Three openings in a machine's welded tube hood are closed by removable sheet panels. Each opening's corners need bracing, and each panel needs a fixing there.

Interfaces, from the corner of the opening along its two edges:
- Steel tube runs along both edges, for welding.
- The panel is 1.2 mm sheet that lies against this part. Its M5 screw sits 20 mm from each edge and comes from outside; the inside cannot be reached with a spanner.
- The panel's folded edges, 15 mm deep, start 67 mm from the corner.

Loads: the largest panel weighs 9 kg and hangs on four screws. The hood is also pushed with about 100 N when the machine is wheeled about.

There are 12 in each machine, so 1200 a year.

One flat piece can do both jobs: a triangle that braces the corner and carries the panel's thread. It is laser cut from S235 plate, which welds to the tubes without preparation.

The legs reach 60 mm from the corner of the opening, 7 mm short of the panel's folded edges. They end 4 mm wide instead of in a point, since a point would burn away under the torch.

The corner between the legs is cut off at 45 degrees, 6 mm along each edge, to clear the weld that joins the two tubes there. If it were square, a bead with 3 mm legs would hold the piece 1.5 mm off both tubes and shift its thread as much. The cut edge passes that bead with about 2 mm to spare, and leaves 54 mm of each leg to weld.

Thickness comes from the thread. At 4.76 mm the plate gives M5 about six turns, so no nut is needed behind it. A quarter of the panel's weight is only 22 N a screw.

The tapped hole lies 20 mm from both edges. The piece is symmetrical about its diagonal and the thread runs through, so it fits all corners either way up.

The model, in CadQuery:

```python
"""Gusset."""

import cadquery as cq

HEAVY = 4.76
GUSSET, GUSSET_HOLE, GUSSET_CUT = 60, 20, 6  # the cut corner clears the weld between the tubes

result = (
    cq.Workplane("XY")
    .polyline([(GUSSET_CUT, 0), (GUSSET, 0), (GUSSET, 4), (4, GUSSET), (0, GUSSET), (0, GUSSET_CUT)])
    .close()
    .extrude(HEAVY / 2, both=True)
    .cut(
        cq.Workplane("XY")
        .center(GUSSET_HOLE, GUSSET_HOLE)
        .circle(5 / 2)
        .extrude(HEAVY, both=True)
    )
)
```
